A depth camera looks out of a robot's belly, ahead and down at the floor and at its own hands. It needs a window that keeps fingers and dust off the lenses and hides the camera from view.

- The printed ledge round it has a flat recess of 152.2 × 25.2 mm with 8 mm corner radii, open along the middle 108 mm of its lower edge.
- The camera's face is 90 × 20 mm, centred in the recess and level with its floor. Three lenses of 9 mm sit within 30 mm of the middle, sunk 1.5 mm.
- The recess floor carries the window mainly at its two ends.
- No visible fastenings; the camera must see through with little distortion.
- Indoor use, wiped clean often.
- 20 a year.

A flat sheet distorts least and needs no tool. I take 2 mm acrylic, dark-tinted so that the camera disappears behind it, and cut it by laser, which leaves a clean edge but also stress in it, so that adhesive or an alcohol wipe can craze it. The cut sheet is therefore annealed at 80 °C and cooled slowly before bonding, and later wiped with soapy water, never with alcohol. Glass would resist scratches better, but it can splinter at a height where the robot meets benches.

The outline is 151.4 × 24.6 mm with 8 mm corners, which leaves 0.4 mm at each end and 0.3 mm above and below for bonding. With 152 × 25 mm only 0.1 mm would be left at the recess's rim. That is too little: printed nylon varies by about 0.3%, so the recess can come out 0.46 mm short, and then such a sheet doesn't go in. The smaller one still has 0.34 mm of play along its length. The sheet lies on the recess floor at the ends and on the camera's face in the middle, so a pressing finger can't bend it far. Where the lower edge is open there is no rim to bond to, and dust and cleaning water could creep over the camera's face to the lenses. Once the sheet is in, a bead of neutral silicone, at most 2 mm thick, closes the corner behind its lower edge along all 108 mm: against the camera's underside and round its lower corners, and against the ledge for the 9 mm on either side.

Through 2 mm of acrylic the image shifts by 2 × (1 − 1/1.49) = 0.7 mm along the line of sight, the same for all three lenses, and calibration takes it out. The tint must pass the camera's own infrared light. That has to be tested on a sample before sheet is ordered.

CAD program (FreeCAD, mm):

```python
"""Belly window."""

import FreeCAD as App
import Part
from FreeCAD import Vector

WINDOW = (151.4, 24.6, 2)  # its printed recess, 152.2 x 25.2, can come out 0.46 short

window = Part.makeBox(*WINDOW, Vector(-WINDOW[0] / 2, -WINDOW[1] / 2, 0))
corners = [e for e in window.Edges if abs(e.CenterOfMass.z - WINDOW[2] / 2) < 1e-6]
window = window.makeFillet(8, corners)

result = window
Part.show(result)
```
